Please design the top and back of an equipment housing, 446 mm wide, 450 high and 280 deep. Datum: the left outer edge (x), the lower edge (y) and the front (z, counted backward).

- The side walls slope off the upper rear edge by 60 × 60 mm. Their flanges hold M5 nuts at x 13 and 433: on the back at y 60 and 350, on top at z 50.
- A steel bow passes 157 mm behind the housing and round its sides, so the piece must come off upward.
- Gauges and knobs at x 45 to 190, y 35 to 240 must be in reach. A clear door covers them, on four M5 thumb screws at x 56 and 169, y 21 and 261.
- A cable leaves the top at x 367, z 50, through a grommet for a 20 mm hole, whose groove is 1.5 mm wide.
- Warm air leaves under a hood fixed over x 208 to 345, y 110 to 220.

It carries no load. Dusty hall, wiped down. 200 a year.

Top, slope and back can be one sheet: two 45° bends follow the side walls, and nothing has to be joined along the slope. It is 1.5 mm stainless 304, laser-cut flat and then bent, which needs no tooling. The grommet asks for that thickness.

There are no side flanges. The sheet lies on the walls' own flanges with six M5 screws, and lifts straight up once they are out.

The opening, 163 × 218 mm with 8 mm corners, clears the gauges and leaves steel at top and bottom for the door's screws. Thin sheet can't hold an M5 thread, so those four places get 6.4 mm holes for clinch nuts.

Four slots of 107 × 8 mm give about 3,400 mm² for the air. They lie wholly under the hood, at y 140 to 193.

The part in CadQuery (millimetres):

```python
"""Housing cover. Top and back. It lifts off upward, in front of the steel bow.

x = 0 lies 234 mm to the right of the housing's left outer edge, y = 0 at its lower edge, and z = 0 lies 10 mm in front of its front.
z counts forward, so the back is at -290. U, V and W in the names stand for x, y and z.
"""

import math

import cadquery as cq


def grid(xs, ys):
    return [(x, y) for x in xs for y in ys]


CLEARANCE = {3: 3.4, 4: 4.5, 5: 5.5, 6: 6.6, 8: 9, 12: 13.5}
CLINCH_HOLE = 6.4  # for an M5 self-clinching nut
PLATE_H = 450
PLATE_T = 10
SHEET_T, SHEET_R = 1.5, 1.5
HOUSING_U, HOUSING_BACK, HOUSING_BEVEL = (-234, 212), -290, 60
COVER_SCREW_IN, COVER_SCREW_V, COVER_SCREW_W = 13, (60, 350), -60
COVER_SCREW_U = (HOUSING_U[0] + COVER_SCREW_IN, HOUSING_U[1] - COVER_SCREW_IN)
HOOD = (-26, 111, 110, 220)  # over the breathing slots
SERVICE_OPENING = (-203, -40, 32, 250)
SERVICE_LAP = (10, 22)
SERVICE_SCREWS = grid((SERVICE_OPENING[0] + 25, SERVICE_OPENING[1] - 25), (SERVICE_OPENING[2] - SERVICE_LAP[1] / 2, SERVICE_OPENING[3] + SERVICE_LAP[1] / 2))
DATA_LEAD = (133, -60)  # x and z of the cable's way through the top
GROMMET_HOLE = 20


def block(x0, x1, y0, y1, z0, z1, r):
    """A box between these faces, its corners along z rounded by r."""
    return (
        cq.Workplane("XY", origin=(x0, y0, z0))
        .box(x1 - x0, y1 - y0, z1 - z0, centered=False)
        .edges("|Z")
        .fillet(r)
    )


def bend(points):
    """Selects the sheet's edges along x through these points (y, z)."""
    middle = sum(HOUSING_U) / 2
    first, second = [cq.selectors.NearestToPointSelector((middle, y, z)) for y, z in points]
    return first + second


front = -PLATE_T - 0.5
outside = [(PLATE_H, front), (PLATE_H, HOUSING_BACK + HOUSING_BEVEL), (PLATE_H - HOUSING_BEVEL, HOUSING_BACK), (0, HOUSING_BACK)]
miter = SHEET_T * math.tan(math.radians(22.5))
inside = [
    (PLATE_H - SHEET_T, front),
    (PLATE_H - SHEET_T, HOUSING_BACK + HOUSING_BEVEL + miter),
    (PLATE_H - HOUSING_BEVEL - miter, HOUSING_BACK + SHEET_T),
    (0, HOUSING_BACK + SHEET_T),
]

back_plane = cq.Workplane("XY", origin=(0, 0, HOUSING_BACK))
top_plane = cq.Workplane("XZ", origin=(0, PLATE_H, 0))

cover = (
    cq.Workplane("YZ", origin=(HOUSING_U[0], 0, 0))
    .polyline(outside + inside[::-1])
    .close()
    .extrude(HOUSING_U[1] - HOUSING_U[0])
)
cover = cover.edges(bend(outside[1:3])).fillet(SHEET_R + SHEET_T)
cover = cover.edges(bend(inside[1:3])).fillet(SHEET_R)

cover = (
    cover.copyWorkplane(back_plane)
    .pushPoints(grid(COVER_SCREW_U, COVER_SCREW_V))
    .circle(CLEARANCE[5] / 2)
    .cutBlind(SHEET_T)
    .copyWorkplane(top_plane)
    .pushPoints([(u, COVER_SCREW_W) for u in COVER_SCREW_U])
    .circle(CLEARANCE[5] / 2)
    .cutBlind(SHEET_T)
    .copyWorkplane(top_plane)
    .pushPoints([DATA_LEAD])
    .circle(GROMMET_HOLE / 2)
    .cutBlind(SHEET_T)
)

cover = cover.cut(block(*SERVICE_OPENING, HOUSING_BACK, HOUSING_BACK + SHEET_T, 8))
cover = (
    cover.copyWorkplane(back_plane)
    .pushPoints(SERVICE_SCREWS)
    .circle(CLINCH_HOLE / 2)
    .cutBlind(SHEET_T)
)
for k in range(4):  # breathing slots under the hood
    cover = cover.cut(block(HOOD[0] + 15, HOOD[1] - 15, HOOD[2] + 30 + 15 * k, HOOD[2] + 38 + 15 * k, HOUSING_BACK, HOUSING_BACK + SHEET_T, 3))

result = cover
```
